A forklift's fork frame hangs on two level steel bars and is pushed sideways along them by 60 mm each way, at 50 mm/s. Each bar is 40 thick, 100 high and 590 long, and one of these parts lines the edge where the frame bears on it. There the frame leaves a gap of 5 beside each bar, 5 above the upper one, and 6 to 14 below the lower one, where packing makes up the difference. Its steel running faces are at least 710 long, and are greased through nipples in the frame. With 2,000 kg on the forks, the side face is pressed with 58 kN and the upper bar's top with 22 kN. Each bar has three tapped M5 holes in that edge, on its centre line, 240 apart. The part must be cheap to renew; 300 a year.

Two faces at right angles need a bearing, so an angle does both with one piece. An extruded acetal angle of 35 x 35 x 5 fills the gaps. It slides on greased steel with little wear and needs only a saw and a drill.

At 580 long it ends 5 short of the bar at each end, and the steel running face still covers it at full shift. The side leg laps the upper bar by 30, and the lower one by at least 22, with 8 of packing between: 58 kN over 22 x 580 is 4.5 MPa. The weight gives 1.3 MPa on the other leg. Both are low for acetal. But 4.5 MPa at 50 mm/s makes 0.23 MPa m/s, about twice what dry acetal stands in steady running, so the faces must be kept greased.

Three countersunk M5 screws hold it to the bar's edge. The countersinks are 14 wide, so the heads lie 1.4 below the running face and the strip can wear before steel touches steel. Once the fork frame has been slid off, a fitter renews it by undoing these screws.

The model, in FreeCAD:

```python
"""Wear strip."""

import FreeCAD as App
import Part
from FreeCAD import Vector

CLEAR = {3: 3.4, 4: 4.5, 5: 5.5, 6: 6.6, 8: 9, 10: 11, 12: 13.5, 16: 17.5, 20: 22}  # clearance holes, ISO 273
WEAR = (35, 35, 5)
WEAR_SINK = 14
CARRIAGE_BAR = (40, 100)
WEAR_HALF, WEAR_SCREWS = 290, (-240, 0, 240)


def outline(*corners):
    """A closed face through (x, y) corners."""
    points = [Vector(x, y, 0) for x, y in corners]
    return Part.Face(Part.makePolygon(points + points[:1]))


def angle(section, length):
    width, height, wall = section
    profile = outline((0, 0), (width, 0), (width, wall), (wall, wall), (wall, height), (0, height))
    return profile.extrude(Vector(0, 0, length))


strip = angle(WEAR, 2 * WEAR_HALF)
hole_radius, sink_radius = CLEAR[5] / 2, WEAR_SINK / 2
for y in WEAR_SCREWS:
    position = Vector(WEAR[2] + CARRIAGE_BAR[0] / 2, 0, WEAR_HALF + y)
    hole = Part.makeCylinder(hole_radius, 2 * WEAR[2], position, Vector(0, 1, 0))
    # 90 degree countersink
    sink = Part.makeCone(sink_radius, hole_radius, sink_radius - hole_radius, position, Vector(0, 1, 0))
    strip = strip.cut(hole).cut(sink)

result = strip.removeSplitter()
Part.show(result)
```
